Connects a vacuum cleaner's wand to the swivel collar of its floor nozzle.
- Wand: plain tube, 34.6 to 35.2 mm outside. It must hold and seal by hand push, with at least 30 mm inside, and not wobble.
- Collar: bore Ø40.4 at the mouth, narrowing to Ø40.0 at the bottom, 20.2 deep. It tilts from 0 to 45° above the floor; the wand needs 25 to 60°. Twisting the wand must steer the nozzle.
- A split ring keeps the two together: Ø37.2 inside, 1.5 thick, 3 wide, its far side 11 mm inside the collar's mouth. A catch on its outside snaps into a window in the collar. To pass the bore it must sink by 0.9 mm.
- Air: at least 573 mm² throughout, carrying grit.
- Pull on the wand: 100 N.
- 300,000 a year.

For the wand to reach both 25° and 60° from a collar that moves between 0 and 45°, the bend must lie between 15 and 25°. I take 20°. The bend is also what turns a twist of the wand into steering.

The piece is moulded in polypropylene, 40 mm across, with a core from each end meeting in the spigot. The bore is about 31 mm and keeps over 700 mm² after draft. Its inlet is flared.

The socket is 48 mm deep. The first 34 mm guide the wand, with six ribs to steady it. Then a 1.5° taper grips and seals: a 35.2 mm tube wedges at 35 mm, a 34.6 mm one at 46 mm.

With the ribs alone, the thinnest wands would wobble. The ribs leave Ø35.2 between them, so a 34.6 mm tube would have 0.3 mm of play on each side and could rock by about 0.4° on its wedged end. So the guide has three small rounded bumps 5 mm inside its mouth, evenly spaced and each midway between two ribs, that reach in to Ø34.5 and pinch even that tube by 0.05 mm a side. The 2 mm wall there springs out by 0.35 mm for a 35.2 mm tube. The bumps stand 0.7 mm proud of the guide, so the core must draw after the mould has opened, when the wall is free to spring and let it strip past them.

The spigot has a groove for the ring with a floor radius of 17.55 mm, deep enough for it to sink 0.9 mm and snap through the collar. Two more grooves beside it catch grit and throttle the leak.

The part in CadQuery (millimetres):

```python
"""Elbow, drawn upside down: -Z is up in use. The origin is on the collar's axis at its mouth, and the spigot runs toward -Y."""

from math import cos, radians, sin, tan
import cadquery as cq

draft = 0.6
play = 0.25
spigot_l = 20
elbow_d, elbow_bore, elbow_bend, bend_y, bend_r, elbow_l = 40, 31.2, 20, 5, 21, 48
wand_d, wand_guide, wand_l, wand_taper = 35, 34, 48, 1.5  # socket for the standard 35 mm wand: a guide, then a taper that wedges 35.2 to 34.6
ring_d = 40.2
ring_t = 1.5
ring_w = 3
ring_y = -11
catch_h = 0.9
ALONG_Y = cq.Plane((0, 0, 0), (1, 0, 0), (0, 1, 0))

bend = radians(elbow_bend)
lean = tan(radians(draft))
heading = cq.Vector(0, cos(bend), -sin(bend))

# The plane of the wand socket's mouth, its normal pointing outward
mouth = cq.Plane(
    cq.Vector(0, bend_y + bend_r * sin(bend), bend_r * (cos(bend) - 1)) + heading * elbow_l,
    (1, 0, 0),
    heading,
)
# A lengthwise section of the socket: x is the radius, y runs out along the axis
section = cq.Plane(mouth.origin, (1, 0, 0), cq.Vector(1, 0, 0).cross(heading))
mitre = cq.Plane((0, bend_y + bend_r * tan(bend / 2), 0), (1, 0, 0), heading + cq.Vector(0, 1, 0))


def turned(plane, points):
    """The profile (radius, height) revolved about the plane's y axis."""
    return cq.Workplane(plane).polyline(points).close().revolve(360, (0, 0, 0), (0, 1, 0))


def elbow_cores():  # both cores draw along the socket's axis
    """The passages from the spigot and from the socket."""
    beyond = cq.Workplane(mitre).rect(200, 200).extrude(200)
    bore = (
        cq.Workplane(ALONG_Y)
        .workplane(offset=-spigot_l)
        .circle(elbow_bore / 2)
        .extrude(spigot_l + 25)
        .cut(beyond)
    )

    inlet_r = (elbow_bore + 3.6) / 2
    inlet = turned(
        cq.Plane.XY(),
        [
            (0, -spigot_l),
            (inlet_r, -spigot_l),
            (inlet_r - 4 * tan(radians(26)), 4 - spigot_l),
            (0, 4 - spigot_l),
        ],
    )
    spigot = (
        cq.Workplane(ALONG_Y)
        .workplane(offset=-spigot_l)
        .circle((elbow_bore - 0.2) / 2)
        .workplane(offset=50 * cos(bend))
        .center(0, 50 * sin(bend))
        .circle((elbow_bore - 1.4) / 2)
        .loft()
        .intersect(bore)
        .union(inlet)
    )

    throat_r = (elbow_bore - 0.1) / 2
    throat = turned(
        section,
        [
            (0, 1 - wand_l),
            (throat_r, 1 - wand_l),
            (throat_r - (101 - wand_l) * lean, -100),
            (0, -100),
        ],
    )
    guide_r = (wand_d + play) / 2
    socket = turned(
        section,
        [
            (0, 0),
            (guide_r + wand_guide * lean, 0),
            (guide_r, -wand_guide),
            (guide_r - (wand_l - wand_guide) * tan(radians(wand_taper)), -wand_l),
            (0, -wand_l),
        ],
    )
    socket = socket.union(throat.intersect(beyond)).union(throat.intersect(bore))

    crest = wand_d / 2 + 0.1  # six ribs steady the wand in the drafted guide
    rib = (
        cq.Workplane(section)
        .polyline([(crest, -wand_guide - 2), (crest, -4), (crest + 0.6, -1), (crest + 0.6, -wand_guide - 2)])
        .close()
        .extrude(0.75, both=True)
    )
    for angle in range(0, 360, 60):
        socket = socket.cut(rib.rotate(mouth.origin, mouth.origin + heading, angle))

    nub = wand_d / 2 - 0.25  # three rounded bumps pinch even the thinnest wand; the core strips past them
    bump = cq.Workplane(section).pushPoints([(nub + 6, -5)]).sphere(6)
    for angle in range(30, 360, 120):
        socket = socket.cut(bump.rotate(mouth.origin, mouth.origin + heading, angle))
    return spigot, socket


elbow = (
    turned(
        cq.Plane.XY(),
        [(0, 0), (elbow_d / 2, 0), (elbow_d / 2 - spigot_l * lean, -spigot_l), (0, -spigot_l)],
    )
    .faces("<Y")
    .edges()
    .chamfer(0.6)
)
elbow = elbow.union(cq.Workplane(ALONG_Y).circle(elbow_d / 2).extrude(bend_y))
elbow = elbow.union(
    cq.Workplane(ALONG_Y)
    .workplane(offset=bend_y)
    .circle(elbow_d / 2)
    .revolve(elbow_bend, (0, bend_r, 0), (-1, bend_r, 0))
)
elbow = elbow.union(cq.Workplane(mouth).circle(elbow_d / 2).extrude(-elbow_l))
for core in elbow_cores():
    elbow = elbow.cut(core)

# A groove in which the ring can sink by its catch's height, between two grooves that catch grit and throttle the leak
floor = ring_d / 2 - ring_t - catch_h - 0.15
for start, end in ((ring_y - 5, ring_y - 2.8), (ring_y - 0.05, ring_y + ring_w + 0.05), (ring_y + ring_w + 2.8, ring_y + ring_w + 5)):
    groove = (
        cq.Sketch()
        .polygon([(floor, start), (floor + 5, start - 0.25), (floor + 5, end + 0.25), (floor, end), (floor, start)])
        .vertices("<X")
        .fillet(0.4)
    )
    elbow = elbow.cut(cq.Workplane("XY").placeSketch(groove).revolve(360, (0, 0, 0), (0, 1, 0)))

result = elbow
```
